A technician grips this part to unlatch an optical transceiver and draw it out of a crowded rack, with up to 30 N. It is fixed to two steel ears, 0.4 thick, which leave the module's front face (x 0) centred on y ±8.95, step in to y ±8.25 by x -1.3 and reach forward to x -6.8, between z 5.2 and 10; each has four 1.2 holes at x -5.4 and -3.1, z 6.4 and 8.8. A cable plug up to 12.6 wide and 7.9 high enters and leaves the port on the axis y 0, z 6, and its cable runs on straight ahead. Neighbouring ports limit the part to 20 mm of width, z 13 and x -58, and 100,000 are needed a year.

The tab should give when a cable or hand brushes it, yet hold 30 N. Polyurethane elastomer, moulded straight over the ears, does this without a fastener. The plastic fills eight holes, and each plug shears at both faces: 30 / (16 x 1.13) = 1.7 MPa.

Two cheeks wrap the ears, with about 0.7 of plastic on each side. They run into rails 1.8 thick and 14.6 apart, which leaves 1.0 on either side of the plug. Each rail's section is about 3.3 mm², so 15 N gives 4.5 MPa.

The window between the rails ends at x -34. Ahead of it is a waisted grip that flares again toward its end at x -48, so fingers don't slip off. Three low ribs add hold. The grip's underside is 3.0 above the plug's axis, which lets the cable pass beneath; the plug itself stands 0.95 higher and has to dip to pass.

The part in FreeCAD (millimetres):

```python
"""Pull tab."""

from math import radians, tan

import FreeCAD as App
import Part
from FreeCAD import Vector

WIDTH = 18.35
HALF = WIDTH / 2
SHEET = 0.4
ARM_Y = 8.95  # middle of the steel at the module's face, before it steps in
JOGGLE = 0.7
EAR_X, EAR_Z, EAR_HOLE_D = -6.8, (5.2, 10), 1.2
EAR_HOLES = [(x, z) for x in (-5.4, -3.1) for z in (6.4, 8.8)]  # they key the tab
TAB_ROOT, TAB_END, TAB_Z, TAB_T, RAIL_Y = -1.4, -48, 10.8, 1.8, 7.3
WINDOW_X, GRIP_X, WAIST, FLARE = -34, -35.6, (-41, 6.4), 9.9
CHEEK_Z, CHEEK_X = 4.4, (-8, -12.8)
RIB_X, RIB_PITCH, RIB_LENGTHS = -41.1, 3.6, (4.6, 10.6, 4.6)

under, lean = TAB_Z - TAB_T, (TAB_Z - TAB_T - CHEEK_Z) * tan(radians(1))
half = [(TAB_ROOT, HALF), (GRIP_X, HALF), WAIST, (TAB_END, FLARE)]
ORIGIN, Y_AXIS, Z_AXIS = Vector(0, 0, 0), Vector(0, 1, 0), Vector(0, 0, 1)


def prism(points, travel):
    return Part.Face(Part.makePolygon(points + points[:1])).extrude(travel)


def upright_edges(shape, x):
    return [e for e in shape.Edges
            if e.BoundBox.ZLength > TAB_T / 2 and abs(e.CenterOfMass.x - x) < 0.01]


# Cheeks round the steel ears
side = prism(
    [Vector(x, -WIDTH, z) for x, z in (
        (TAB_ROOT, TAB_Z), (TAB_ROOT, under), (TAB_ROOT - lean, CHEEK_Z), (CHEEK_X[0], CHEEK_Z),
        (CHEEK_X[1], under), (WINDOW_X, under), (WINDOW_X, TAB_Z))],
    Vector(0, 2 * WIDTH, 0),
)
side = side.makeFillet(3, [
    e for e in side.Edges
    if e.BoundBox.YLength > WIDTH and CHEEK_X[1] - 1 < e.CenterOfMass.x < CHEEK_X[0] + 1
])
cheek = prism(
    [Vector(TAB_ROOT, y, z) for y, z in (
        (RAIL_Y, under), (RAIL_Y + lean, CHEEK_Z), (HALF - lean, CHEEK_Z), (HALF, under))],
    Vector(TAB_END, 0, 0),
).common(side)

# Rails and waisted grip
plan = prism(
    [Vector(x, y, under) for x, y in half + [(x, -y) for x, y in half[::-1]]],
    Vector(0, 0, TAB_T),
)
for x, r in ((GRIP_X, 4), (WAIST[0], 6), (TAB_END, 1.2)):
    plan = plan.makeFillet(r, upright_edges(plan, x))
window = Part.makeBox(-WINDOW_X, 2 * RAIL_Y, TAB_T, Vector(WINDOW_X, -RAIL_Y, under))
window = window.makeFillet(1.2, upright_edges(window, WINDOW_X))

tab = plan.cut(window).multiFuse([cheek, cheek.mirror(ORIGIN, Y_AXIS)]).removeSplitter()
top = max(tab.Faces, key=lambda f: f.CenterOfMass.z)
tab = tab.makeFillet(0.4, top.Edges)

rib_r, rib_h = 0.9 / 2, 0.2
crest_r = rib_r - rib_h * tan(radians(30))
for k, length in enumerate(RIB_LENGTHS):
    x, y = RIB_X + (k - 1) * RIB_PITCH, length / 2 - rib_r
    bar = prism(
        [Vector(x - rib_r, -y, TAB_Z), Vector(x + rib_r, -y, TAB_Z),
         Vector(x + crest_r, -y, TAB_Z + rib_h), Vector(x - crest_r, -y, TAB_Z + rib_h)],
        Vector(0, 2 * y, 0),
    )
    end = Part.makeCone(rib_r, crest_r, rib_h, Vector(x, y, TAB_Z), Z_AXIS, 180)
    rib = bar.multiFuse([end, end.mirror(ORIGIN, Y_AXIS)]).removeSplitter()
    tab = tab.fuse(rib)

# Pockets for the steel ears, with pegs through their holes
ear_y = ARM_Y - JOGGLE
pegs = [
    Part.makeCylinder(EAR_HOLE_D / 2, 2 * SHEET, Vector(x, ear_y - SHEET, z), Y_AXIS)
    for x, z in EAR_HOLES
]
ear = Part.makeBox(-EAR_X, SHEET, EAR_Z[1] - EAR_Z[0], Vector(EAR_X, ear_y - SHEET / 2, EAR_Z[0]))
ear = ear.makeFillet(SHEET / 2, [
    e for e in ear.Edges
    if e.BoundBox.YLength > SHEET / 2 and abs(e.CenterOfMass.x - EAR_X) < 0.01
])
for peg in pegs:
    ear = ear.cut(peg)

result = tab.cut(ear).cut(ear.mirror(ORIGIN, Y_AXIS)).removeSplitter()
Part.show(result)
```
